This plate closes the top of a robot's chest frame, and the whole robot hangs from it. Take the middle of the upper face as datum, with x across. Two side plates, 8 mm thick and centred at x = ±72 mm, meet it from below and offer M4 threads 32 mm in front of and behind the middle. Swivel lifting eyes with M8 shanks, 16 mm long and with locking nuts, go at x = ±60 mm. A fall puts 1,900 N on the pair, counted straight down. The ropes lean 36° outward, past the brim of a hat, and pull through the middle of each eye's ring, 23 mm above the plate. In the centre stands a neck with a 22 mm bore for a cable and four M4 threads at x = ±14.3, y = ±8.3 mm, screwed from below. The chest shells need M3 threads at x = ±36, y = ±18 mm. Heads must not stand up over the side plates. Make 100 a year.

Hanging loads decide this part. Each eye pulls 950 N upward only 12 mm from the middle of a side plate, which makes 11.4 N m. The ropes' lean adds 690 N outward, 25.5 mm above the middle of the plate's thickness, and so another 17.6 N m. The bending is 29 N m in all. The weakest section runs through the neck's bore, where 54 mm of the 76 mm width remains. At 5 mm thick that gives 131 MPa, with the outward pull included. If one rope takes the whole fall at the same lean, the section through its eye's hole sees up to 195 MPa. The edge of the hole sees about twice that, 390 MPa, which 7075-T6 still bears: it yields at about 470 MPa. Five millimetres also leaves enough of the 16 mm shank for the locking nut.

The outline is a plain rectangle, 156 × 76 mm, with 5 mm corners. It reaches just past the side plates. Four countersunk M4 screws hold it to them with their heads flush, and share the pull at 475 N each.

The eyes and the neck have clearance holes, and the shells' M3 threads go right through. The plate is milled on both sides and anodised.

CAD program (build123d, mm):

```python
"""Chest top. The middle of its upper face lies at Z = 430."""

from build123d import *

CLEARANCE = {2: 2.4, 2.5: 2.9, 3: 3.4, 4: 4.5, 5: 5.5, 6: 6.6, 8: 9, 10: 10.5, 12: 12.5}
SIDE_X = 76
SIDE_T = 8
SIDE_TOP = 425
TOP_T = 5
TOP_W = 76
TOP_SCREWS_Y = (-32, 32)
EYE_X = 60
SHELL_TOP_SCREWS = (36, 18)
NECK_BORE = 22
NECK_PCD = 33
NECK_SCREWS = (30, 150, 210, 330)
DOWN = (Align.CENTER, Align.CENTER, Align.MAX)
FLIP = Rot(180, 0, 0)


def lift(z):
    return Pos(0, 0, z)


def bolt_circle(pcd, angles, z=0, rear=False):
    """Places on a circle, each with its Z out of the face."""
    return [Rot(0, 0, angle) * Pos(pcd / 2, 0, z) * (FLIP if rear else Pos()) for angle in angles]


def drilled(places, d, depth):
    with Locations(*places):
        Cylinder(d / 2, depth, align=DOWN, mode=Mode.SUBTRACT)


def countersunk(places, m, depth):
    """For ISO 10642 heads, flush."""
    drilled(places, CLEARANCE[m], depth)
    with Locations(*places):
        Cone(m / 2, 1.12 * m, 0.62 * m, align=DOWN, mode=Mode.SUBTRACT)


FRAME_TOP = SIDE_TOP + TOP_T
SIDE_MID = SIDE_X - SIDE_T / 2


def four(x, y, z=0):
    return [Pos(i * x, j * y, z) for j in (-1, 1) for i in (-1, 1)]


with BuildPart() as plate:
    with BuildSketch(Plane.XY.offset(SIDE_TOP)):
        RectangleRounded(2 * SIDE_X + 4, TOP_W, 5)
    extrude(amount=TOP_T)
    drilled([lift(FRAME_TOP)], NECK_BORE, TOP_T)
    drilled(bolt_circle(NECK_PCD, NECK_SCREWS, FRAME_TOP), CLEARANCE[4], TOP_T)
    countersunk(four(SIDE_MID, TOP_SCREWS_Y[1], FRAME_TOP), 4, TOP_T)
    drilled(four(*SHELL_TOP_SCREWS, FRAME_TOP), 3, TOP_T)  # tapped through
    drilled([Pos(side * EYE_X, 0, FRAME_TOP) for side in (-1, 1)], CLEARANCE[8], TOP_T)

result = plate.part
```
